- Closes the open vacuum duct along the back of a gripper's cast arm, and finishes the arm's visible top.
- Datum: the arm's pivot axis, x along the arm; heights above the cup lips.
- The arm's back follows three straight lines: at 57.5 to x = 31.5, down to 37.5 at x = 73.5, then level. Both corners are rounded with a radius of 55.
- Recess: round-ended, 15.4 wide at the hub end and 15.2 at the tip, from x = 20.3 to 112.6, its ledge 2.6 below the back. A sealing bead of adhesive, 0.6 thick, lies on the ledge.
- The duct between the ledges is at most 12 wide.
- Sockets 5.2 across at x = 52.5 and 87.5, floor at 30. A 2.2 x 6.5 tapping screw comes up through each, its head seated at 28.4.
- 0.8 bar of vacuum pulls it inward.
- Another arm's hub passes over the tip at 38.5.
- 8,000 a year, indoors, splashed.

An S-shaped strip with bosses, 8,000 times a year, is a moulding. PC-ABS is tough and gives a good visible face.

I make it 2 mm thick, so that with the 0.6 mm bead it ends flush with the arm's back and stays under the passing hub. Across the 12 mm duct, 0.08 N/mm² bends it with 0.08 x 12² / 8 = 1.44 Nmm per mm of length, or about 2 N/mm². The thickness is ample.

The strip is 15 mm wide, which leaves 0.1 to 0.2 mm all round in the recess.

Two bosses, 4.6 mm across, reach down to the socket floors. They set the thickness of the bead when the screws pull, and the 0.3 mm round them fills with adhesive, which seals the screw holes. Their bores are 1.8 mm across at the mouth and 1.7 at a height of 36.3. There the one at x = 87.5 stops, 1.2 mm below the back, so no hole shows. The screws bite over 4.9 mm.

At x = 52.5 the back is 10 mm higher. If the bore stopped at 36.3 there too, the boss would be solid for 9 mm above it, and this lump, 4.9 mm across under a 2 mm skin, would draw a sink mark into the visible face. So that bore runs on up to 45.5 with the same taper, and ends 1.54 mm across; this leaves a ring 1.7 mm thick and over 1.4 mm of skin, and the screw finds the same hole as in the other boss. The mould's core pin for it is slender, 15.5 mm long, so the gate is kept away from it. A fine texture on the face hides the slight sink that the rings of both bosses still cause.

The model, in OpenSCAD:

```openscad
// Inlay.

$fn = 96;

pitch = 35;
z_tip = 37.5;
z_hub_top = 57.5;
arm_length = 3 * pitch;
drop_from = 31.5;
drop_to = 73.5;
drop_r = 55;
inlay_from = 20.5;
inlay_to = 112.5;
inlay_w = 15;
inlay_t = 2;
inlay_spots = [[1.5 * pitch, 0], [2.5 * pitch, 0]];
inlay_boss_d = 4.6;
z_inlay_boss = 30;
z_high_bore = 45.5;  // end of the bore under the sloping back
eps = 0.01;

// Round posts or pockets from height root to height end, d across at their end and drafted toward their root.
module post(spots, root, end, d, draft = 0) {
    high = abs(end - root);
    r_end = d / 2;
    r_root = r_end + high * tan(draft);
    for (p = spots)
        translate([p[0], p[1], min(root, end)])
            cylinder(h = high, r1 = end > root ? r_root : r_end, r2 = end > root ? r_end : r_root);
}

// Points on an arc from angle a to angle b.
function arc(centre, r, a, b, steps = 32) =
    [for (i = [0:steps]) centre + r * [cos(a + (b - a) * i / steps), sin(a + (b - a) * i / steps)]];

// A round-ended strip between two centres.
module slot(start, end, w) {
    hull()
        for (p = [start, end])
            translate(p) circle(d = w);
}

// All that lies under the arm's S-shaped back, which is lowered by down.
module under_back(down = 0, reach = 60) {
    slope = atan2(z_hub_top - z_tip, drop_to - drop_from);
    run = drop_r * tan(slope / 2);  // from a corner of the back to the end of its blend
    rotate([90, 0, 0])
        linear_extrude(height = 2 * reach, center = true)
            polygon(concat(
                [[-reach, 0], [arm_length + reach, 0], [arm_length + reach, z_tip - down]],
                arc([drop_to + run, z_tip + drop_r], drop_r + down, 270, 270 - slope),
                arc([drop_from - run, z_hub_top - drop_r], drop_r - down, 90 - slope, 90),
                [[-reach, z_hub_top - down]]
            ));
}

module inlay_plan() {
    slot([inlay_from + inlay_w / 2, 0], [inlay_to - inlay_w / 2, 0], inlay_w);
}

module inlay() {
    difference() {
        union() {
            difference() {
                intersection() {
                    translate([0, 0, z_tip - inlay_t - 1])
                        linear_extrude(height = z_hub_top - z_tip + inlay_t + 2)
                            inlay_plan();
                    under_back();
                }
                under_back(inlay_t);
            }
            // screw bosses; they set the bond's thickness, and stand in sockets full of adhesive, which seal the screw holes
            intersection() {
                post(inlay_spots, z_hub_top, z_inlay_boss, inlay_boss_d, 0.6);
                under_back(inlay_t / 2);
            }
        }
        post([inlay_spots[1]], z_inlay_boss - eps, z_tip - 1.2, 1.7, 0.5);
        post([inlay_spots[0]], z_inlay_boss - eps, z_high_bore, 1.54, 0.5);  // the same taper, run on so that no solid lump draws a sink mark
    }
}

inlay();
```
